The wheels of a garden shredder turn on a fixed axle behind its fan housing. This part carries the axle on the housing's flat back.

Datum: the axle's middle, projected onto the housing's back face. Sizes are across, then up.
- Axle: 20 mm bar, running across, its centre 39 mm from the face. The wheels' middles are 283 mm to each side.
- M8 studs on the face at (-115, 20), (0, -15) and (115, 20), each with a 9 mm weld collar.
- A drum projects above; keep below 47 mm up.
- Worst steady load: 950 N upward from the axle, shared by both wheels. Kerbs and ruts add shocks.
- Mud and wet grass.
- 3,000 a year.

The axle should be held at two points, well apart to shorten the wheels' overhang, and clear of the face. A U-shaped bracket does both: S235, 4 mm, laser cut and bent twice with a 4 mm inside radius.

It is 300 mm wide, so each wheel overhangs by 133 mm. With 475 N a wheel, the axle sees 63 N m, or 80 MPa, which leaves room for shocks. A narrower bracket would raise that in step with the overhang.

The ears reach 62 mm from the face, 23 mm past the axle's centre, and have 10 mm corners. Their 20.2 mm holes let the bar slide through for welding. The base is 68 mm high and ends 7 mm below the limit under the drum.

The axle's offset makes 950 N x 39 mm = 37 N m, which pulls the lower stud with about 670 N. The 10 mm stud holes clear the weld collars. Powder coat follows welding.

The part in CadQuery (millimetres):

```python
"""Axle bracket. The brief's datum is at (0, 72, 165): z is up from the floor, and y points away from the housing."""

import cadquery as cq

STUD_HOLE = 10
PLATE_T = 5
FAN_DEPTH = 67
FAN_BACK = PLATE_T + FAN_DEPTH
AXLE_Y = 111
AXLE_D = 20
BRACKET_W, BRACKET_Z, BRACKET_L, BRACKET_T = 300, (137, 205), 62, 4
BRACKET_STUDS = [(-115, 185), (0, 150), (115, 185)]  # x from the axle's middle, and z
WHEEL_R = 165

height = BRACKET_Z[1] - BRACKET_Z[0]
inner, y = BRACKET_W / 2 - BRACKET_T, FAN_BACK + BRACKET_T

# the space between the legs, with the bends' inner radius
space = (
    cq.Workplane("XY", origin=(0, y, BRACKET_Z[0]))
    .box(2 * inner, BRACKET_L, height, centered=(True, False, False))
    .edges("|Z and <Y")
    .fillet(BRACKET_T)
)
axle = (
    cq.Workplane("YZ", origin=(0, AXLE_Y, WHEEL_R))
    .circle(AXLE_D / 2 + 0.1)
    .extrude(BRACKET_W, both=True)
)
studs = (
    cq.Workplane("XZ", origin=(0, y, 0))
    .pushPoints(BRACKET_STUDS)
    .circle(STUD_HOLE / 2)
    .extrude(1.5 * BRACKET_T, both=True)
)

result = (
    cq.Workplane("XY", origin=(0, FAN_BACK, BRACKET_Z[0]))
    .box(BRACKET_W, BRACKET_L, height, centered=(True, False, False))
    .edges("|Z and <Y")
    .fillet(2 * BRACKET_T)
    .cut(space)
    .edges("|X and >Y")
    .fillet(10)
    .cut(axle)
    .cut(studs)
)
```
